Design the inner insulator for the charging contacts of a mobile robot. It lies flat against the inside of an aluminium front panel, where the live terminals come through.

- Four brass spacers, 7 mm in diameter, come through the panel on 50 mm across by 34 mm up. They end 3 mm behind the panel.
- On each spacer's end lies a 9 mm washer, held by a screw; one screw in each pair also holds a cable lug. Upper and lower pairs have opposite poles, up to 29.2 V.
- The panel's holes are 10.5 mm and must be covered. In them sit the sleeves of the outer insulator, 10 mm outside with a 7.3 mm bore, which keep the spacers off the panel.
- The chassis leaves a notch 84 mm wide round the terminals; its lower edge is 33 mm below their centre. Above, the space is open.
- Damp air, some vibration.
- 200 a year.

One flat plate for all four terminals keeps the spacers in line and cannot be fitted wrongly, since it is the same either way up. Acetal takes up little water, so it goes on insulating in damp air. It is laser-cut from 2.5 mm sheet, 0.5 mm less than the length of spacer that stands behind the panel. A 3 mm sheet would leave no room for scatter: 0.1 mm over size, or the panel's paint, would put the washers on the plastic, which creeps and lets the lug's screw go slack. With 2.5 mm the washers press on brass, and the plastic is held without carrying the clamp; a thin bead of neutral silicone between plate and panel takes up the 0.5 mm of play.

The holes are 7.2 mm: free on the 7 mm spacers, yet smaller than the 9 mm washers that retain the plate, and well inside the panel's 10.5 mm openings.

The plate is 70 × 52 mm. From a washer's rim to the nearest edge is at least 4.5 mm, and 2.5 mm more leads down to the panel: 7 mm over the surface. The shortest way, though, is under the plate, from a spacer to the rim of its opening: (10.5 − 7) / 2 = 1.75 mm, or 1.35 mm when the sleeves' play of 0.4 mm lies all to one side. Damp, dirty air asks for about 1.3 mm at this voltage, so that is just enough. In the notch it leaves 7 mm at each side and below. The corners are rounded 5 mm.

CAD program (FreeCAD, mm):

```python
"""Strip backing."""

import FreeCAD as App
import Part
from FreeCAD import Vector

SIDES = (-1, 1)
STRIP_Z = (197, 231)
STRIP_SCREWS = 50
BACKING_T = 2.5  # the spacers stand 3 behind the panel, so the washers press on them and not on the plate
STRIP_SPACER_D = 7


def grid(dx, dy):
    return [(i * dx / 2, j * dy / 2) for i in SIDES for j in SIDES]


def drill(shape, places, d, depth):
    holes = [Part.makeCylinder(d / 2, depth + 2, Vector(x, y, -1)) for x, y in places]
    return shape.cut(holes)


def make_strip_backing():
    width = STRIP_SCREWS + 20
    height = STRIP_Z[1] - STRIP_Z[0] + 18
    backing = Part.makeBox(width, height, BACKING_T, Vector(-width / 2, -height / 2, 0))
    corners = [e for e in backing.Edges if abs(e.CenterOfMass.z - BACKING_T / 2) < 1e-6]
    backing = backing.makeFillet(5, corners)
    return drill(backing, grid(STRIP_SCREWS, STRIP_Z[1] - STRIP_Z[0]), STRIP_SPACER_D + 0.2, BACKING_T)


result = make_strip_backing()
Part.show(result)
```
